A servo turns the roll axis of an aerial camera through an open gear pair. This is the small gear on the servo.

- Servo output: 25-tooth spline, 5.9 mm over the tips and 5.4 mm at the roots, 3.8 mm long, with an M3 thread 6 mm deep in its end. Below the spline is the servo's collar.
- Mating wheel: acetal, 100 teeth, module 1.25, pressure angle 20 degrees, profile shift -0.3. Its teeth are thinned by 0.04 mm, start 0.6 mm beyond the spline's end and are 10 mm wide.
- Centre distance: 70.625 mm, adjustable by 1 mm.
- Servo torque: 1.2 N m at stall, in both directions, reversing all the time.
- Play at the teeth: below 0.1 mm.
- No lubricant; dust is likely.

Sixty are needed a year.

The centre distance fixes the teeth: 2 x 70.625 / 1.25 = 113, less 100 leaves 13. With so few, a standard tooth is undercut. It takes a shift of at least (17 - 13) / 17 = 0.24 to avoid that, and the wheel's -0.3 calls for +0.3 here, so both needs agree.

At stall the teeth push with 1.2 / 0.0081 = 148 N. C45 steel carries that easily and runs dry on acetal. The blank is turned and the teeth are hobbed, thinned by 0.04 mm for play. With the wheel's 0.04 mm that makes 0.08 mm at the nominal centre distance, below the 0.1 mm allowed.

The gear has to reach back over the spline, so its toothed face is 15 mm long. It begins 3.4 mm below the spline's end, clear of the collar, and passes the wheel's far side by 1 mm. The spline socket is 3.4 mm deep.

A 10 mm boss adds 3 mm and sinks the head of the M3 screw that holds the gear on.

CAD program (CadQuery, mm):

```python
"""Roll pinion. z = 0 is its end at the servo, 3.4 mm below the spline's end; z points away from the servo."""

import math
import cadquery as cq

M3_CLEAR = 3.4
MODULE, PRESSURE_ANGLE, BACKLASH = 1.25, 20, 0.04
ROLL_PINION = 13
ROLL_SHIFT = 0.3
PINION_FACE, PINION_H, PINION_BOSS_D, PINION_HEAD_D = 15, 18, 10, 6
SPLINE_D = 5.9
SPLINE_ROOT_D = 5.4
SPLINE_TEETH = 25
SPLINE_GRIP = 3.4


def polar(radius, angle):
    return radius * math.cos(math.radians(angle)), radius * math.sin(math.radians(angle))


def involute(teeth, shift):
    """A spur gear's outline, with a tooth on +x."""
    pitch, angle = MODULE * teeth / 2, math.radians(PRESSURE_ANGLE)
    base, tip, root = pitch * math.cos(angle), pitch + MODULE * (1 + shift), pitch - MODULE * (1.25 - shift)
    half = (MODULE * (math.pi / 2 + 2 * shift * math.tan(angle)) - BACKLASH) / (2 * pitch) + math.tan(angle) - angle
    start = max(base, root)
    middle = (start + tip) / 2

    def flank(radius, k, side):
        roll = math.acos(min(base / radius, 1))
        return polar(radius, 360 * k / teeth + side * math.degrees(half - math.tan(roll) + roll))

    outline = cq.Workplane("XY").moveTo(*flank(root, teeth - 1, 1))
    for k in range(teeth):
        outline = outline.lineTo(*flank(root, k, -1))
        if root < base:
            outline = outline.lineTo(*flank(base, k, -1))
        outline = (
            outline.threePointArc(flank(middle, k, -1), flank(tip, k, -1))
            .lineTo(*flank(tip, k, 1))
            .threePointArc(flank(middle, k, 1), flank(start, k, 1))
        )
        if root < base:
            outline = outline.lineTo(*flank(root, k, 1))
    return outline.close()


def spline_points():
    return [polar((SPLINE_ROOT_D if k % 2 else SPLINE_D) / 2, 180 * k / SPLINE_TEETH) for k in range(2 * SPLINE_TEETH)]


teeth = ROLL_PINION
shift = ROLL_SHIFT

# 25-tooth servo spline
spline = cq.Workplane("XY").polyline(spline_points()).close().extrude(SPLINE_GRIP)

result = (
    involute(teeth, shift)
    .extrude(PINION_FACE)
    .union(cq.Workplane("XY").circle(PINION_BOSS_D / 2).extrude(PINION_H))
    .faces(">Z")
    .workplane(origin=(0, 0, PINION_H))
    .cboreHole(M3_CLEAR, PINION_HEAD_D, PINION_H - PINION_FACE)
    .cut(spline)
)
```
